Each track of our small tracked machine runs under a hollow beam. You're designing its right-hand half, which meets its mirror image at the track's middle plane, y = 0. Heights z are from the ground, x runs forward.

Three rollers sit between the beam's walls on axles 84 mm long, held by M10 bolts at z = 85 and x = -492, -120 and 252. A tensioner 88 mm wide stands on top at z = 161, with feet at x = -512 and -348. On one side of the machine its outer face also takes 40 mm square cross tubes, z 62 to 102, at x = -430, -190 and 205, and an upright 116 mm wide at x = -2.

The front run of track slopes at 57°. Its guide lugs, 13 to 27 mm either side of the middle, pass z = 161 at x = 239 when taut; allow 30 mm of slack. The track's inner face, 104 mm wide, runs 24 mm outside the lugs' tips. One roller may carry 1,000 N, shared by both walls. Slush and salt. 240 a year.

The half has to hold three roller bolts in line, give the tensioner a flat seat and keep out of the track's way. I laser cut it from 3 mm S235 and fold it once into an angle. A whole beam would be a channel 90 mm wide and 103 mm deep, whose first leg gets in the way of ordinary tools at the second fold. Two angles welded along the top avoid that.

The outer face lies at y = -45, which leaves the 84 mm for the axles. As a plain strip, the wall has 3 × 103² / 6 = 5,300 mm³. With 500 N at one roller spacing, 372 mm, that is about 35 MPa, slightly more at a hole.

The nose slopes at 54°, close to the track's 57°, and its 26 mm radius runs round the front bolt with about 13 mm of steel left outside the hole. From z = 150 up the front edge is plumb, so that the fold ends square. The top is notched 29 mm back, to x = 200, and 31 mm out from the seam, because the lugs of a slack track would otherwise strike its front edge. The corners left beside the notch set that edge at x = 229: square to the run they stand 32 mm from the taut track's inner face, which clears 30 mm of slack. At x = 236 they would stand only 26.5 mm away, and the slack track would strike them by 3.5 mm.

The model, in CadQuery:

```python
"""Right beam half."""

import cadquery as cq

CLEAR = {3: 3.4, 4: 4.5, 6: 6.6, 8: 9, 10: 11, 16: 17}  # clearance holes
TRACK_T = 30
ROLLER_D = 110
ROLLER_X, ROLLER_STEP, ROLLERS = -492, 372, 3
ROLLER_XS = [ROLLER_X + k * ROLLER_STEP for k in range(ROLLERS)]
ROLLER_Z = TRACK_T + ROLLER_D / 2
BEAM_W, BEAM_T, BEAM_R, BEAM_TOP, BEAM_BOTTOM = 90, 3, 4, 161, 58
BEAM_REAR, BEAM_HEEL, BEAM_FRONT, BEAM_TOE, BEAM_NOSE_R = -580, -518, 229, 296, 26  # the front keeps the top's corners clear of a slack track
BEAM_NOTCH_L, BEAM_NOTCH_W = 29, 62  # lets the guide lugs of a slack track pass the beam's nose


straight = BEAM_TOP - BEAM_T - BEAM_R - 4
bend = BEAM_T + BEAM_R
half = (
    cq.Workplane("YZ", origin=(BEAM_REAR, 0, 0))
    .moveTo(0, BEAM_TOP)
    .lineTo(-BEAM_W / 2 + bend, BEAM_TOP)
    .tangentArcPoint((-BEAM_W / 2, BEAM_TOP - bend), relative=False)
    .lineTo(-BEAM_W / 2, BEAM_BOTTOM)
    .lineTo(-BEAM_W / 2 + BEAM_T, BEAM_BOTTOM)
    .lineTo(-BEAM_W / 2 + BEAM_T, BEAM_TOP - bend)
    .tangentArcPoint((-BEAM_W / 2 + bend, BEAM_TOP - BEAM_T), relative=False)
    .lineTo(0, BEAM_TOP - BEAM_T)
    .close()
    .extrude(BEAM_TOE - BEAM_REAR)
)
side = (
    cq.Workplane("XZ")
    .polyline([
        (BEAM_REAR, BEAM_TOP + 1),
        (BEAM_REAR, straight),
        (BEAM_HEEL, BEAM_BOTTOM),
        (BEAM_TOE, BEAM_BOTTOM),
        (BEAM_FRONT, straight),
        (BEAM_FRONT, BEAM_TOP + 1),
    ])
    .close()
    .extrude(BEAM_W, both=True)
    .faces("<Z")
    .edges("|Y")
    .fillet(BEAM_NOSE_R)
)
holes = (
    cq.Workplane("XZ")
    .pushPoints([(x, ROLLER_Z) for x in ROLLER_XS])
    .circle(CLEAR[10] / 2)
    .extrude(BEAM_W)
)
notch = (
    cq.Workplane("XY", origin=(BEAM_FRONT, 0, BEAM_TOP))
    .rect(2 * BEAM_NOTCH_L, BEAM_NOTCH_W)
    .extrude(-BEAM_T)
    .edges("|Z")
    .fillet(6)
)

result = half.intersect(side).cut(holes).cut(notch)
```
